- A fan filter unit has a horizontal deck, with the fan above and the filter below. This plate closes the deck between its middle bridge and one open end.
- Datum: fan axis; x runs along the unit, y across it.
- Two beams carry it. Their top faces are 40 mm wide, centred on y = ±240.
- The bridge ends at x = 75, its top 1 mm above the beams. The deck must end at x = 320 to leave the air its way down. The long walls stand at y = ±286.5.
- An air guide stands on top, joined at (260, -68) and (265.5, 88). A baffle of 0.6 kg hangs below both plates, joined here at (220, ±148).
- The motor lead's clip needs an M4 thread at (164, 113).
- Air load: 25 Pa, about 3.5 N.
- Weight on the deck lowers its natural frequency, which must stay above the fan's 19.2 Hz.
- 3,000 a year, in indoor air at 5 to 40 °C.

The plate closes a surface and carries only a few newtons, so I make it of 1 mm aluminium 5052-H32, laser-cut and folded. It weighs about 0.41 kg (152,000 mm² x 1 mm x 2.68 g/cm³); steel would weigh almost three times as much and pull the deck's frequency down.

It is 244.5 mm long, which leaves 0.5 mm to the bridge, and 572 mm wide, 0.5 mm short of each long wall.

A flat sheet would be limp over the 440 mm between the beams. Both cross edges are therefore folded down to 16 mm. These lips are 436 mm long and stop 2 mm short of each beam, so the plate lies flat on the beams' tops.

Eight 3.3 mm holes take blind rivets: four into the beams, two for the guide and two for the baffle. A 5.4 mm hole takes a self-clinching M4 nut for the lead's clip, since 1 mm sheet is too thin to tap. Both plates have this hole, so one part serves either end.

The model, in build123d:

```python
"""Fan plate. The origin is the middle of its top face, and it is drawn half a turn round: the brief's (x, y) is (197.75 - x, -y) here."""

from math import radians, tan
from build123d import *

SHEET, BEND_R = 1, 1
FOLD = SHEET + BEND_R  # from an outside face to the end of its bend
SETBACK = FOLD + 0.5  # over the beams the sheet ends this far inside the lips' outer faces
RIVET_HOLE = 3.3
CLINCH_HOLE = 5.4
WIDTH = 575
BEAM_Y = 240
DECK_Z, DECK_L, DECK_W, DECK_LIP = 145, 640, 572, 16
BEAM_W = 40
SPAN = 2 * BEAM_Y - BEAM_W - 4  # what lies between the beams
BRIDGE_W = 150
BRIDGE_PLAY = 0.5
PLATE_L = (DECK_L - BRIDGE_W) / 2 - BRIDGE_PLAY
VEE_W = 420
VEE_LIP = 20
TAB_HOLE = 8
GUIDE = (30, WIDTH / 2 - FOLD), 180, [60, (238, 80), 40, (70, 80), 10, (25, -160), 80]
HANGER_PITCH = 40
LEAD_ANGLE = 218
CLIP_R = 199
TAPE_R = 347
CLIP_REACH = 12
UP = (0, 0, 1)
HIGH = Align.CENTER, Align.CENTER, Align.MAX


def section(*corners, t=SHEET):
    """Section of a bent sheet from the corners of one face, metal on the left; a third number is an inner radius."""
    points = [Vector(c[:2]) for c in corners]
    with BuildSketch() as sketch:
        with BuildLine():
            here = points[0]
            for corner, point, following in zip(corners[1:], points[1:], points[2:]):
                way = (point - here).normalized()
                turn = way.get_signed_angle(following - point, Vector(UP))
                radius = (*corner, BEND_R)[2] + (t if turn > 0 else 0)
                flat = Line(here, point - way * radius * tan(radians(abs(turn) / 2)))
                here = JernArc(flat @ 1, way, radius, turn) @ 1
            Line(here, points[-1])
            offset(amount=t, side=Side.LEFT)
        make_face()
    return sketch.sketch


def channel(width, depth):
    return section((width / 2, -depth), (width / 2, 0), (-width / 2, 0), (-width / 2, -depth))


def curve(start, heading, steps):
    """The lines and arcs of a curved strip."""
    edges = [PolarLine(start, steps[0], heading)]
    for (radius, angle), length in zip(steps[1::2], steps[2::2]):
        arc = JernArc(edges[-1] @ 1, edges[-1] % 1, radius, angle)
        edges += [arc, Line(arc @ 1, arc @ 1 + (arc % 1) * length)]
    return edges


def tab_holes(lines):
    return [Pos(line @ 0.5 + (line % 0).rotate(Axis.Z, 90) * TAB_HOLE) for line in lines]


def grid(x, y, z=0, nx=2, ny=2):
    return [Pos(Z=z) * p for p in GridLocations(x, y, nx, ny)]


def circle(radius, count, z=0, start=0):
    return [Pos(Z=z) * p for p in PolarLocations(radius, count, start)]


def each(outer, inner):
    return [a * b for a in outer for b in inner]


UNDER = Rot(X=180)
BOTH = circle(0, 2)
DECK = Pos(Z=DECK_Z)
PLATES = each(BOTH, [DECK * Pos(X=(PLATE_L - DECK_L) / 2)])
CLIP, TAPE = (DECK * Rot(Z=LEAD_ANGLE) * Pos(X=r) * Rot(Z=-90) for r in (CLIP_R, TAPE_R))
CLIP_SCREW = CLIP * Pos(X=CLIP_REACH)
GUIDE_CURVE = curve(*GUIDE)
GUIDE_TABS = [GUIDE_CURVE[i] for i in (0, 2, -1)]
HANGER_HOLE, MIDDLE_HOLE, TAIL_HOLE = tab_holes(GUIDE_TABS)
GUIDE_FEET = [*each([HANGER_HOLE], grid(HANGER_PITCH, 0, ny=1)), MIDDLE_HOLE, TAIL_HOLE]
PLATE_RIVETS = each(PLATES, grid(PLATE_L - 40, 2 * BEAM_Y))
VEE_RIVETS = each(grid(VEE_W + VEE_LIP, SPAN - 140, DECK_Z - 2 * SHEET), [UNDER])
GUIDE_RIVETS = each(each(circle(0, 2, DECK_Z - SHEET), GUIDE_FEET), [UNDER])


def holes(place, fasteners, d):
    """The holes that these fasteners need in a piece at that place."""
    punch = Solid.make_cylinder(d / 2, 7, Plane.XY.offset(-4))
    return [place.inverse() * p * punch for p in fasteners]


with BuildPart() as plate:
    with BuildSketch(Plane.XZ):
        add(channel(PLATE_L, DECK_LIP))
    extrude(amount=SPAN / 2, both=True)
    Box(PLATE_L - 2 * SETBACK, DECK_W, SHEET, align=HIGH)
    add(holes(PLATES[0], PLATE_RIVETS + VEE_RIVETS + GUIDE_RIVETS, RIVET_HOLE) + holes(PLATES[0], [CLIP_SCREW], CLINCH_HOLE), mode=Mode.SUBTRACT)

result = plate.part
```
